Please design the shell of a wrist joint's motor; we use 1,000 a year. z = 0 is its front face, where twelve M4 screws on a 75 circle, the first at 15°, hold it. A plate's pilot, 60.04 by 3 long, enters there.

- Stator: 60 x 15, bonded in, from z = 9.5 to 24.5. Its winding heads are 55 across and 4.5 longer at each end. Motor leads leave at -90° and thin sensor leads at -35.5°, just behind the stack.
- Rear shaft bearing: 37 outside, 4 wide, ending at z = 35.5. It goes in from behind and takes 128 N of gear thrust besides 75 N of preload.
- Brake: on the rear face at z = 35.5, bore 35, by three M3 screws on a 53 circle, the first at 30°. It gives 1.5 N m.
- A board carrier, bore 66.02, slides over the last 5 mm.

The stator's heat must get out.

Stator, pilot and rear bearing must share an axis, so the can is turned from 6061, which also leads the heat away. The bore is 60.05 for both stator and pilot, and it ends in a 1.5 mm ledge at z = 24.5 that sets the stator's place. The outside is 66 for the carrier, which leaves a wall of 3 mm. The front flange is 85 across and 4 thick.

The rear wall starts at z = 30, 1 mm clear of the winding, and is 5.5 thick. The bearing's seat is bored from behind and leaves a lip 1.5 thick with a 35 opening. Lip and brake each cover 1 mm of the outer ring, so the brake's own screws hold the bearing both ways. Their threads use the wall's full 5.5 mm.

An 8 mm hole lets the motor leads out and a 5 mm one the sensor's.

CAD program (CadQuery, mm):

```python
"""Small motor can. Here z = 0 is the seam at the joint's output, so the can's front face lies at z = 53."""

from math import atan2, cos, degrees, radians, sin
import cadquery as cq

SLIP = 0.04
BOND = 0.05
LEAD = 0.5  # lead-in chamfer
CLEAR = {2: 2.4, 3: 3.4, 4: 4.5, 5: 5.5, 6: 6.6, 8: 9, 10: 11, 12: 13.5}
WAVE = 1
BEARING_LIP = 1.5
GEAR_PILOT = 3
SENSOR_HOLE = 5

bearing_w, cup_length, plate = 16, 32, 5
spline_d = 85
stator, stack, winding = 60, 15, 4.5
can_d, can_flange, lead_hole = 66, 4, 8
journal, shoulder, ball_d, ball_w, seal_w = 30, 32, 37, 4, 4
sockets = dict(J3=(0, -31), J6=(28, -20))

plate_z = bearing_w + cup_length
can_z = plate_z + plate
seal_z = plate_z + GEAR_PILOT
wave_z = seal_z + seal_w + 1
front_z = wave_z + WAVE
stack_z = front_z + ball_w + 1.5
stack_end = stack_z + stack
wall_z = stack_end + winding + 1
rear_z = wall_z + BEARING_LIP
brake_z = rear_z + ball_w
lead_z = stack_end + 2
lip = ball_d - (shoulder - journal)


def toward(ref):
    """The angle of a socket on the drive board."""
    return degrees(atan2(*sockets[ref][::-1]))


def sideways(angle, d, z):
    """A round cutter from the axis out through the can's wall."""
    a = radians(angle)
    plane = cq.Plane(origin=(0, 0, z), xDir=(0, 0, 1), normal=(cos(a), sin(a), 0))
    return cq.Workplane(plane).circle(d / 2).extrude(can_d / 2 + LEAD)


bore, seat = stator + BOND, ball_d + SLIP / 2
flange_z = can_z + can_flange

part = (
    cq.Workplane("XZ")
    .polyline([
        (bore / 2 + LEAD, can_z),
        (spline_d / 2 - LEAD, can_z),
        (spline_d / 2, can_z + LEAD),
        (spline_d / 2, flange_z - LEAD),
        (spline_d / 2 - LEAD, flange_z),
        (can_d / 2, flange_z),
        (can_d / 2, brake_z - LEAD),
        (can_d / 2 - LEAD, brake_z),
        (seat / 2 + 0.3, brake_z),
        (seat / 2, brake_z - 0.3),
        (seat / 2, rear_z),
        (lip / 2, rear_z),
        (lip / 2, wall_z),
        ((stator - 3) / 2, wall_z),
        ((stator - 3) / 2, stack_end),
        (bore / 2, stack_end),
        (bore / 2, can_z + LEAD),
    ])
    .close()
    .revolve(360, (0, 0, 0), (0, 1, 0))
)

# gear_bolts
part = (
    part.copyWorkplane(cq.Workplane("XY", origin=(0, 0, flange_z)))
    .polarArray(75 / 2, 15, 360, 12)
    .hole(CLEAR[4], can_flange)
)

# brake_bolts
part = (
    part.copyWorkplane(cq.Workplane("XY", origin=(0, 0, brake_z)))
    .polarArray(53 / 2, 30, 360, 3)
    .hole(3, brake_z - wall_z)
)

part = part.cut(sideways(toward("J3"), lead_hole, wall_z - lead_hole / 2 - 0.5))
part = part.cut(sideways(toward("J6"), SENSOR_HOLE, lead_z))

result = part
```
